- Seals a plastic cover to the underside of a robot arm against dust and splashes, IP54.
- Datum: elbow axis, x toward the arm's nose.
- The arm's rim is a land 3.4 mm wide, with a round boss 9 mm across at each screw. Its outline runs from x = 134 to 335 and is 120 mm across, with a 70 mm arc at the rear and a 60 mm nose about x = 275.
- The cover's 2 mm wall presses on the outer part of that land.
- Four solid feet on the cover, 7.6 mm across, hold it 1 mm off the rim, at (277, ±55), (330, 0) and (139, 0). Screws pass through them.
- The cover is removed for belt service and refitted.
- Quantity: 400 a year.

A moulded cover is never quite flat, so the seal must be soft enough to close on light screws. I use closed-cell EPDM foam, which takes up the unevenness and does not soak up water. At 1.5 mm thick it is squeezed by a third when the feet touch down.

The strip follows the rim at its full 3.4 mm width, so it also covers the cover's 2 mm wall if that sits slightly off. Round each foot it widens into a ring, 2.5 mm broad on the inside, with a 7.6 mm hole that lets the foot reach the metal. Outside the foot 1.2 mm remains, trimmed to the rim's edge. One steel-rule die cuts the whole frame, so there is no joint to leak.

The part in CadQuery (millimetres):

```python
"""Lower gasket."""

import math
import cadquery as cq

OUTER_LENGTH = 275
OUTER_HALF = 60
CORNER_R = 8
SKIRT_X = 134
SKIRT_R = 70
OUTER_WALL = 3.4
GASKET_T = 1.5
COVER_FOOT = 7.6
GROOVE_Y = 55
LOW_SCREWS = [(277, GROOVE_Y), (277, -GROOVE_Y), (OUTER_LENGTH + GROOVE_Y, 0), (SKIRT_X + OUTER_HALF - GROOVE_Y, 0)]


def skirt_plan(inset=0):
    """The shorter rim under the outer arm's front half."""
    back, back_r, half = SKIRT_X + inset, SKIRT_R - inset, OUTER_HALF - inset
    centre = back + back_r
    corner = cq.Vector(centre - math.sqrt((back_r - CORNER_R) ** 2 - (half - CORNER_R) ** 2), half - CORNER_R)
    out = (corner - cq.Vector(centre, 0)).normalized()
    a = corner + out * CORNER_R
    b = corner + (out + cq.Vector(0, 1)).normalized() * CORNER_R
    return (
        cq.Workplane("XY")
        .moveTo(a.x, -a.y)
        .threePointArc((back, 0), (a.x, a.y))
        .threePointArc((b.x, b.y), (corner.x, half))
        .lineTo(OUTER_LENGTH, half)
        .threePointArc((OUTER_LENGTH + half, 0), (OUTER_LENGTH, -half))
        .lineTo(corner.x, -half)
        .threePointArc((b.x, -b.y), (a.x, -a.y))
        .close()
    )


screws = cq.Workplane("XY").pushPoints(LOW_SCREWS)
feet = screws.circle(COVER_FOOT / 2 + 2.5).extrude(GASKET_T)
holes = screws.circle(COVER_FOOT / 2).extrude(GASKET_T)

# The opening leaves material around each screw foot
opening = skirt_plan(OUTER_WALL).extrude(GASKET_T).cut(feet)

result = skirt_plan().extrude(GASKET_T).cut(opening).cut(holes)
```
